If a robot's shoulder runs away, this part stops it. It sits in the aluminium arm's underside, in a blind H7 hole 28 mm deep and at most Ø20; a narrower room above the hole, 2.5 mm high, takes the trapped air. The part projects down, and near each end of the arm's swing it runs into a short, 10 mm wide track in the base. Measured down from the underside, the base begins at 2 mm and the track's floor lies at 10.5 mm. At the end of each track a soft block, from 2 to 8 mm down, crushes at 19 kN. The part must survive this and stay fixed in the casting, whose yield is near 200 MPa. One per robot, 1,500 a year.

A thin pin fits the track but would tear the casting. With 19 kN acting 5 mm outside a 28 mm deep hole, an Ø8 shank would press the aluminium at about 430 MPa at the mouth. At Ø20 this falls to about 170 MPa, or 190 MPa once the lead-ins are taken off the gripped length. So I make a stepped bolt: a Ø20 body and an Ø8 tip.

The body stands 1 mm proud, which shortens the tip's lever to 4 mm and its bending moment to 76 N m. In 42CrMo4 at 48 HRC, with about 1,400 MPa yield, the tip's full plastic moment is 8³/6 × 1,400 = 119 N m. It may take a slight set, so it is checked after a crash. An R1 fillet eases the root.

The tip ends at 10 mm, 0.5 mm off the floor. I turn the bolt, harden it and grind the body to Ø20.04 for a press fit, with a lead-in at its inner end.

CAD program (OpenSCAD, mm):

```openscad
// Stop bolt, drawn tip up: +z points down in the robot.

$fn = 96;

LEAD_IN = 0.5;
STOP_D = 8;
STOP_H = 10;
BOLT_D = 20;
BOLT_IN = 28;
BOLT_PROUD = 1;
BOLT_ROOT_R = 1;
BOLT_TIGHT = 0.04;

// The fillet where the stop meets the body, from the stop outwards.
function root_fillet() = [
    for (a = [180 : 360 / $fn : 270])
        [STOP_D / 2 + BOLT_ROOT_R * (1 + cos(a)), BOLT_PROUD + BOLT_ROOT_R * (1 + sin(a))]
];

// From the tip to the far end of a body of radius r; the arm's underside is at z = 0.
function bolt_outline(r) = [
    [STOP_D / 2 - LEAD_IN, STOP_H],
    [STOP_D / 2, STOP_H - LEAD_IN],
    each root_fillet(),
    [r - LEAD_IN, BOLT_PROUD],
    [r, BOLT_PROUD - LEAD_IN],
    [r, 2 * LEAD_IN - BOLT_IN],
    [r - LEAD_IN, -BOLT_IN]
];

rotate_extrude()
    polygon([
        [0, STOP_H],
        each bolt_outline((BOLT_D + BOLT_TIGHT) / 2),
        [0, -BOLT_IN]
    ]);
```
